A glass code disc of 2000 lines must turn with a motor shaft at 6000 rpm, true and at a set distance from its sensor. This hub joins the two. Datum: the shaft's last shoulder, plus toward the shaft's end.

- Shaft: 5.98 mm across, ending at 9.9, with a flat 0.5 deep over its last 5 mm.
- Disc: 33.2 outside, 13.2 bore, 1 thick, tracks at radius 14.5. Its rear face belongs at 3.4, 0.4 from the sensor. That gap is set at assembly and must then stay.
- Circuit board: 14 mm bore, from 4.7 to 6.3; the hub passes through it.
- Light source: fixed parts in front of the disc come in to radius 11.1.
- Cover: inside face at 11.
- 20,000 a year.

Runout matters most. One count is 360 / 8000 = 0.045 degrees, and at the tracks an offset of 0.01 mm already reads as 0.04. So the bore and the disc's seat are turned in one chucking, from 6061-T6 bar. The 6 mm bore leaves 0.02 mm on the shaft, which is 0.01 mm of offset at most.

The disc is bonded to a flange 20 mm across and 2 thick, which stays clear of the light source. The neck is 13 mm, so the disc has 0.1 mm all round to be centred by its tracks before the adhesive sets. It also clears the board's bore by 0.5 mm.

The hub is 9.5 mm long and stands 0.4 mm off the shoulder, so the gap can be set either way. An M3 set screw 7 mm from its front face then bears on the flat.

The model, in OpenSCAD:

```openscad
// Encoder hub. z = 0 is its front face, 0.4 from the shaft's shoulder; z runs toward the shaft's end.

$fn = 96;
eps = 0.01;

LEAD_IN = 0.4;
M3 = 3;

bore = 6;
flange_d = 20;
flange_t = 2;
d = 13;
l = 9.5;
screw_z = 7;

neck = d / 2;

module outside_and_bore() {
    rotate_extrude()
        polygon([
            [flange_d / 2, 0],
            [flange_d / 2, flange_t],
            [neck, flange_t],
            [neck, l - LEAD_IN],
            [neck - LEAD_IN, l],
            [bore / 2, l],
            [bore / 2, LEAD_IN],
            [bore / 2 + LEAD_IN, 0]
        ]);
}

module screw_hole() {
    translate([0, 0, screw_z])
        rotate([0, 90, 0])
            cylinder(d = M3, h = neck + eps);
}

difference() {
    outside_and_bore();
    screw_hole();
}
```
